Job: the hand grip that locks and frees a drone's folding arm by a quarter turn, used with gloves. One look must tell whether the arm is locked.

It sits on a steel key, 8 mm in diameter, that stands 9.5 mm out of a flat plate. The key's top 7 mm has two flats, 6 mm across, square to the arm's line when locked; its end has an M3 thread 6.5 deep. The knob also carries an M5 x 12 ball plunger, which clicks into two holes in the plate. They lie 10.5 mm from the key's axis, one toward the hub and one a quarter turn on. The plunger must be adjustable from above.

Screw heads on the plate begin 17 mm from the axis. The knob must not rub on the plate. The key takes the arm's load, so the knob feels only the hand. Outdoors; 300 a year.

A glove needs something to push on, and the eye needs a pointer, so the knob is a 16 mm hub with a wing 30 long and 9 wide. Locked, the wing lies along the arm. It sweeps a 15 mm radius, 2 mm inside the screw heads. It is 14 mm high with its top edges rounded by 1 mm.

I sinter it in PA12 and dye it red: the socket with flats and the stepped holes come without tooling.

The socket is 6.2 mm across its flats and 9.2 deep. The key's end meets its floor, which holds the underside 0.3 mm off the plate. Above that floor a 2.5 mm web takes an M3 screw, its head sunk in a 6.2 mm recess.

The plunger screws into a metal insert, because a thread cut in nylon would wear with adjustment. The insert's 6 mm hole, 7 deep, lies in the wing 10.5 mm from the axis, and a 5.4 mm hole runs on to the top for the screwdriver.

CAD program (CadQuery, mm):

```python
"""Lock knob. Its underside lies on z = 0, KNOB_GAP over the plate; when locked, -x points to the hub.
BLOCK_TOP, KEY_TOP and KNOB_Z are heights over the pin about which the arm folds; the plate's top is at BLOCK_TOP + PLATE_T."""

import cadquery as cq

PLATE_T = 2
HUB_GAP = 56
CLEAR = {3: 3.4, 4: 4.5}
LEAD = 0.4  # lead-in of seats and sockets
PRINT_PLAY = 0.4  # of the sintered socket round the key, in diameter; half of it across the flats
FOLD_OVER = 13
BLOCK_TOP = HUB_GAP - FOLD_OVER
KEY_STEM = 8
KEY_D = 10
KEY_TOP = 54.5
KEY_DRIVE = (6, 7)
DETENT_R = 10.5
KNOB_D, KNOB_H, KNOB_WING, KNOB_GAP, KNOB_WEB = 16, 14, (30, 9), 0.3, 2.5


def boss(at, d, length):
    return cq.Workplane("XY", origin=at).circle(d / 2).extrude(length)


def lead_in(d, size=LEAD):
    return cq.Workplane(obj=cq.Solid.makeCone(d / 2 + size, d / 2, size))


KNOB_Z, KNOB_INSERT = BLOCK_TOP + PLATE_T + KNOB_GAP, (5, 6)


def make_lock_knob():
    knob = (
        boss((0, 0, 0), KNOB_D, KNOB_H)
        .union(cq.Workplane("XY").slot2D(*KNOB_WING).extrude(KNOB_H))
        .faces(">Z")
        .edges()
        .fillet(1)
    )
    socket_h = KEY_TOP - KNOB_Z
    socket = boss((0, 0, 0), KEY_STEM + PRINT_PLAY, socket_h).intersect(
        cq.Workplane("XY").box(
            KEY_DRIVE[0] + PRINT_PLAY / 2, KEY_D, socket_h, centered=(True, True, False)
        )
    )
    return (
        knob.cut(socket)
        .cut(boss((0, 0, 0), KEY_STEM + PRINT_PLAY, KEY_TOP - KEY_DRIVE[1] - KNOB_Z + 0.5))
        .cut(lead_in(KEY_STEM + PRINT_PLAY))
        .cut(boss((0, 0, 0), CLEAR[3], KNOB_H))
        .cut(boss((0, 0, KEY_TOP + KNOB_WEB - KNOB_Z), 6.2, KNOB_H))
        .cut(boss((-DETENT_R, 0, 0), KNOB_INSERT[0] + 1, KNOB_INSERT[1] + 1))
        .cut(boss((-DETENT_R, 0, 0), KNOB_INSERT[0] + 0.4, KNOB_H))
    )


result = make_lock_knob()
```
